The outer end of a drone's slide-in battery, which a technician grips and reads. Datum: the rear face of the battery case's flange, on its centre; z outward, in mm.

- Flange: 80 x 49, corners 7. The case's tube, about 61 x 41 and of PC-ABS V0, runs on past it and is to be joined to this part for good, so that water at the latches can't reach the cells.
- Circuit board: 54 x 33, outer face at z 7.6, two 2 mm thread-forming screws at x ±23.
- Rubber keypad: 33 x 13 and 5.3 high, between this part and the board; it seals when squeezed to 4.4. Its key is 8 across at x -10, and its four lights, 2 x 4.4, are at x 1, 5, 9 and 13.
- Two latch buttons, 12 high, from z 0.1 to 10.5, slide 2 inward through the sides.
- Gas from a failing cell must get out through a membrane of 7.
- Flame-retardant; 20,000 a year.

The keypad settles the depth. Squeezed to 4.4 mm over a board at 7.6, it puts the inner face at z 12.0, and a 1.4 mm wall brings the outside to 13.4.

PC-ABS of V0 grade resists flame and welds well. The case's tube reaches the inner face and is welded there by ultrasound, which shuts the cells off from the latch chambers without screws or glue. The model shows the joint as welded, with its energy directors melted down.

Two bosses hold the board at its height. Each side has a notch 12.5 mm high for its button, open toward the flange, so the core forms it without a slide. Ribs guide each latch with up to 0.2 mm a side, and two more back it up from behind.

The key has a 9.4 mm hole and each light a window. A 5 mm hole below the centre vents through the membrane; a failing cell sets its size. A cell of 6.8 Ah can give off some 14 litres of gas within seconds; at 1 bar, where the membrane bursts, a 2 mm hole would pass about 1 litre a second, so the case could burst. The 5 mm hole passes six times as much, which lets the 14 litres out in 2 to 3 seconds, and leaves the membrane a rim of 1 mm to stick on. The sides lean 5° for the mould.

The model, in CadQuery:

```python
"""Battery cap. z runs outward, but the rear face of the case's flange, the brief's datum, lies at z = CAP_Y (86.6); y points down."""

import math
import cadquery as cq

WALL, DRAFT = 1.4, 1.0
PILOT = 1.6
BOSS = 4.2
PACK_W = 61
CAP_Y = 86.6
CAP_END = 100
CAP_W = 80
CAP_H = 49
CAP_DRAFT = 5
PACK_VENT, PACK_VENT_D = (0, 13), 5
LATCH_H = 12
BUTTON_Y = 91.9
BMS_Y = 94.2
BMS_SCREWS = [(23, 0)]
KEY_X = -10
GAUGE_X = (1, 5, 9, 13)


def pairs(*spots):
    """Each spot and its twin on the other side."""
    return [(s * p[0], *p[1:]) for p in spots for s in (1, -1)]


def oblong(w, h, r=0.0):
    sketch = cq.Sketch().rect(w, h)
    return sketch.vertices().fillet(r).reset() if r else sketch


def prism(w, h, z0, z1, draft, r=0.0, x=0.0, y=0.0):
    """An oblong extruded from z0 to z1, narrowing on the way by the draft."""
    by = (z1 - z0) * math.tan(math.radians(draft))
    foot = oblong(w, h, r)
    top = oblong(w - 2 * by, h - 2 * by, r - by if r else 0)
    return (
        cq.Workplane("XY", origin=(x, y, z0))
        .placeSketch(foot, top.moved(cq.Location(cq.Vector(0, 0, z1 - z0))))
        .loft(ruled=True)
    )


def cap_form(w=0.0):
    return prism(CAP_W - 2 * w, CAP_H - 2 * w, CAP_Y, CAP_END - w, CAP_DRAFT, 7 - w)


def make_battery_cap():
    cap = cap_form().faces(">Z").edges().fillet(2)
    cap = cap.cut(cap_form(WALL))

    # ribs guide each latch along its sides and its back
    for y, foot in ((LATCH_H / 2 + 0.75, CAP_Y + 0.3), (LATCH_H / 4, 2 * BUTTON_Y - CAP_Y)):
        for x in (PACK_W / 2 + 4.7, -PACK_W / 2 - 4.7):
            for way in (1, -1):
                rib = prism(8, 1.1, foot, CAP_END - 1, -0.5, x=x, y=way * y)
                cap = cap.union(rib.intersect(cap_form(WALL / 2)))

    for x in (CAP_W / 2, -CAP_W / 2):
        window = prism(10, LATCH_H + 0.5, CAP_Y, 2 * BUTTON_Y - CAP_Y, 0.6, x=x)
        cap = cap.cut(window.cut(cap_form(WALL)))

    end = cq.Workplane("XY", origin=(0, 0, CAP_END - 2))
    cap = cap.cut(end.center(*PACK_VENT).circle(PACK_VENT_D / 2).extrude(3))

    height = CAP_END - 1 - BMS_Y
    for x, y in pairs(*BMS_SCREWS):
        boss = cq.Solid.makeCone(
            BOSS / 2,
            BOSS / 2 + height * math.tan(math.radians(DRAFT)),
            height,
            cq.Vector(x, y, BMS_Y),
        )
        cap = cap.union(cq.Workplane(obj=boss))
    cap = cap.cut(
        cq.Workplane("XY", origin=(0, 0, BMS_Y))
        .pushPoints(pairs(*BMS_SCREWS))
        .circle(PILOT / 2)
        .extrude(height)
    )

    cap = cap.cut(end.center(KEY_X, 0).circle(9.4 / 2).extrude(3))
    for x in GAUGE_X:
        slot = (
            cq.Workplane("XY", origin=(x, 0, CAP_END - 2))
            .placeSketch(oblong(2, 4.4, 0.9))
            .extrude(3)
        )
        cap = cap.cut(slot)
    return cap


result = make_battery_cap()
```
